- The plug of a heating-coil valve shuts on this part. Heights are from the upper face of the body's dividing wall.
- Body (brass): the wall is 3 mm thick with a 13 mm passage, widened to 15 mm for its top 2 mm. It is reached from above.
- Plug: a 15 mm EPDM disc, flush with the metal rim round it, which reaches at least 18.9 mm diameter. It comes down 4 mm. The rim must stop at 1.0 mm, level with the outlet window's sill.
- A turning skirt of 19 mm bore surrounds the seat from 0.2 mm up.
- Shut, it holds 400 kPa from below. The actuator pushes with 160 N, of which spring and stem pressure take 47 N. It mustn't crush the rubber.
- Full flow needs 47 mm² at the control opening; the seat must pass much more.
- Water with up to 50% glycol, -20 to 120 °C.
- 50,000 a year.

The push left for sealing is 160 - 47 = 113 N, so the sealing circle is kept small. A crest with a 0.25 mm land, 13.7 mm across outside, lets 400 kPa push back with 0.4 x 147 mm² = 59 N. The rest is there to press the crest into the rubber.

The crest stands 0.3 mm above a 17 mm flange. Once it has sunk that far, the plug's metal rim lands on the flange, on 50 mm² between 15 and 17 mm, so a strong actuator loads brass at about 3 MPa and the rubber no further. The flange is 1 mm thick, which puts this stop at the window's sill, and it clears the 19 mm skirt.

The spigot is 15.04 mm for a press fit in the 15 mm bore. It is 1.8 mm long, so the flange seats before the spigot bottoms. Pressure lifts it with only 0.4 x 44 mm² = 18 N. Brass in brass keeps its grip when hot. The 13 mm bore gives 133 mm².

It is all round, so it is turned from C360 bar.

The model, in FreeCAD:

```python
"""Seat ring."""

import FreeCAD as App
import Part
from FreeCAD import Vector

PLAY = 0.1
PRESS = 0.04
SEAT_D = 15
SEAT_DEPTH = 2
SEAT_BORE, SEAT_FLANGE_D, SEAT_FLANGE_T, CREST_H = 13, 17, 1, 0.3  # the crest sinks so far into the disc, then the plug's metal rim meets the flange


def section(outline):
    """The half section of a turned shape, in the XZ plane."""
    points = [Vector(d / 2, 0, z) for d, z in outline]
    return Part.Face(Part.makePolygon(points + points[:1]))


def turn(outline):
    """A solid of revolution about Z; its ends are flat."""
    ends = [(0, z) for d, z in (outline[-1], outline[0]) if d]
    return section(outline + ends).revolve(Vector(0, 0, 0), Vector(0, 0, 1), 360)


SEAT_L, SEAT_H = SEAT_DEPTH - 2 * PLAY, SEAT_FLANGE_T + CREST_H
SEAT_SPIGOT = [(SEAT_D - 0.2, -SEAT_L), (SEAT_D + PRESS, 0.3 - SEAT_L), (SEAT_D + PRESS, 0), (SEAT_FLANGE_D, 0)]
SEAT_CREST = [(SEAT_BORE + 0.7, SEAT_H), (SEAT_BORE + 1, SEAT_FLANGE_T), (SEAT_FLANGE_D, SEAT_FLANGE_T)]
SEAT_HOLE = [(SEAT_BORE + 0.2, SEAT_H), (SEAT_BORE, SEAT_FLANGE_T), (SEAT_BORE, -SEAT_DEPTH)]

seat = turn(SEAT_SPIGOT + SEAT_CREST[::-1])
seat = seat.cut(turn(SEAT_HOLE))

result = seat
Part.show(result)
```
